- Locks a toy dog's foot roller against turning backward, and lets it roll forward. It must work with the leg tilted up to 12° either way.
- Datum: the roller's axle. The pawl's pin, 2 mm steel, lies 11.5 mm straight above it.
- Ratchet on the roller: 10 saw teeth, 9.2 across the tips, 1 mm deep, 2.4 wide. A 12 mm tyre starts right beside it.
- The ratchet's front side moves up when the roller turns backward.
- Leg channel: inner walls 6.4 mm ahead of and behind the pin; 8.4 mm between the side bosses.
- Load: 4.6 N backward at the tyre's rim in mid-stroke, which is 7 N at the teeth; allow twice that near the ends of the swing.
- Dust and some fibre; no grease.
- 400,000 a year, the same piece in left and right feet.

A hooked pawl would be bent by the load; this one stands on the teeth as a strut. With 10.2 mm from the pin to the centre of its rounded tip, it meets the front of the ratchet within 9° of the tangent, so the load runs from the tip to the pin with little push sideways. At the 0.8 x 2 mm tip, 14 N is 9 MPa. The worst place is 2 mm above the tip, where the blade is hollowed to clear the teeth: the load runs along the edge of a 1.13 x 2 mm section, so bending adds three times the squeeze of 6.2 MPa, 25 MPa in all. Acetal yields at about 65 MPa.

It is moulded in acetal, which slides dry on the steel pin. The bore is 2.2 mm, loose enough for gravity to work.

No spring is needed. A weight 3 mm thick reaches ahead and above the pin and swings the tip into the teeth. It runs the full 8 mm length of the hub, for mass and to keep the pawl square in the channel. The same weight meets the channel's front wall 3° past the seated position, so the pawl can't pass over the hub.

The blade is 2 mm thick, less than the ratchet's width, and stays off the tyre.

The part in FreeCAD (millimetres):

```python
"""Pawl. It stands on the teeth as a strut, nearly along their tangent. Its weight, ahead and above, drops it in, and meets the leg's flange before the pawl could pass over the hub. The origin is on the pin's axis, not the roller's, and level with the ratchet's free end; x runs to the tip, which in the foot points down and 20° ahead, and z runs toward the tyre."""

import math
import FreeCAD as App
import Part
from FreeCAD import Vector

RIB_T = 1.4
RIB_DRAFT = 0.6
PLAY = 0.1


def polar(r, angle, about=(0, 0)):
    return about[0] + r * math.cos(math.radians(angle)), about[1] + r * math.sin(math.radians(angle))


def bearing(a, b):
    return math.degrees(math.atan2(b[1] - a[1], b[0] - a[0]))


SHAFT_D = 2
LEG_W = 16
ROLLER_L = 8
RATCHET_D = 9.2
RATCHET_L = 2.4
RATCHET_DEEP = 1
PAWL_RISE, PAWL_L, PAWL_TIP, PAWL_WEIGHT, PAWL_STOP = 11.5, 10.2, 0.4, (3, 3.6), 3
Z = Vector(0, 0, 1)


def slope(length, angle):
    return abs(length) * math.tan(math.radians(angle))


def arc(about, r, start, end, z):
    """An arc at height z, counterclockwise from start to end."""
    return Part.Arc(*[Vector(*polar(r, a, about), z) for a in (start, (start + end) / 2, end)]).toShape()


def line(a, b):
    return Part.LineSegment(a, b).toShape()


def cone_wall(about, root, tip, start, end):
    """A conical wall over the roller's length, with radius root at z = 0 and tip at the top."""
    side = line(Vector(*polar(root, start, about), 0), Vector(*polar(tip, start, about), ROLLER_L))
    return side.revolve(Vector(*about, 0), Z, end - start)


CHANNEL = LEG_W / 2 - 0.2
PAWL_SEAT = RATCHET_D / 2 - RATCHET_DEEP + PAWL_TIP + 0.02
PAWL_LEAN = math.degrees(math.acos((PAWL_RISE ** 2 + PAWL_L ** 2 - PAWL_SEAT ** 2) / (2 * PAWL_RISE * PAWL_L)))

d, rise = PAWL_WEIGHT
ahead = CHANNEL - RIB_T - d / 2 - slope(rise, PAWL_STOP)

points = [(0, -1.4), (PAWL_L - 2.2, -1.2), (PAWL_L, -PAWL_TIP), (PAWL_L, PAWL_TIP), (PAWL_L - 2, 0), (0, 0.8)]
profile = Part.makePolygon([Vector(x, y, 0) for x, y in points + points[:1]])
arm = Part.Face(profile).extrude(Vector(0, 0, RATCHET_L - 0.4))
arm = arm.fuse(Part.makeCylinder(PAWL_TIP, RATCHET_L - 0.4, Vector(PAWL_L, 0, 0))).removeSplitter()

# The hub and its weight, drawn with the weight along x and then turned into place.
# The draft rounds the two inner corners between them.
hub_r = SHAFT_D + 0.2
weight_r = d / 2
inset = slope(ROLLER_L, RIB_DRAFT)
weight = (math.hypot(ahead, rise), 0)
meet = math.degrees(math.asin(weight_r / hub_r))
left, right = polar(hub_r, meet), polar(hub_r, -meet)

# Each wall: centre, radius at the bottom, radius at the top, start and end angles
end_wall = (weight, weight_r, weight_r - inset, -90, 90)
left_wall = (left, 0, inset, 180 + meet, 270)
hub_wall = ((0, 0), hub_r, hub_r - inset, meet, 360 - meet)
right_wall = (right, 0, inset, 90, 180 - meet)
faces = [cone_wall(*wall) for wall in (end_wall, left_wall, hub_wall, right_wall)]

for side in (1, -1):
    y0, y1 = side * weight_r, side * (weight_r - inset)
    corners = [
        Vector(weight[0], y0, 0),
        Vector(left[0], y0, 0),
        Vector(left[0], y1, ROLLER_L),
        Vector(weight[0], y1, ROLLER_L),
    ]
    faces.append(Part.Face(Part.makePolygon(corners + corners[:1])))

bottom = [
    arc(weight, weight_r, -90, 90, 0),
    line(Vector(weight[0], weight_r, 0), Vector(*left, 0)),
    arc((0, 0), hub_r, meet, 360 - meet, 0),
    line(Vector(*right, 0), Vector(weight[0], -weight_r, 0)),
]
y = weight_r - inset
top = [
    arc(weight, y, -90, 90, ROLLER_L),
    line(Vector(weight[0], y, ROLLER_L), Vector(left[0], y, ROLLER_L)),
    arc(left, inset, 180 + meet, 270, ROLLER_L),
    arc((0, 0), hub_r - inset, meet, 360 - meet, ROLLER_L),
    arc(right, inset, 90, 180 - meet, ROLLER_L),
    line(Vector(right[0], -y, ROLLER_L), Vector(weight[0], -y, ROLLER_L)),
]
for edges in (bottom, top):
    faces.append(Part.Face(Part.Wire(edges)))

hub = Part.Solid(Part.Shell(faces))
hub.rotate(Vector(0, 0, 0), Z, PAWL_LEAN + 90 + bearing((0, 0), (-ahead, rise)))

pawl = arm.fuse(hub).removeSplitter()
pawl = pawl.cut(Part.makeCylinder(SHAFT_D / 2 + PLAY, ROLLER_L)).removeSplitter()

result = pawl
Part.show(result)
```
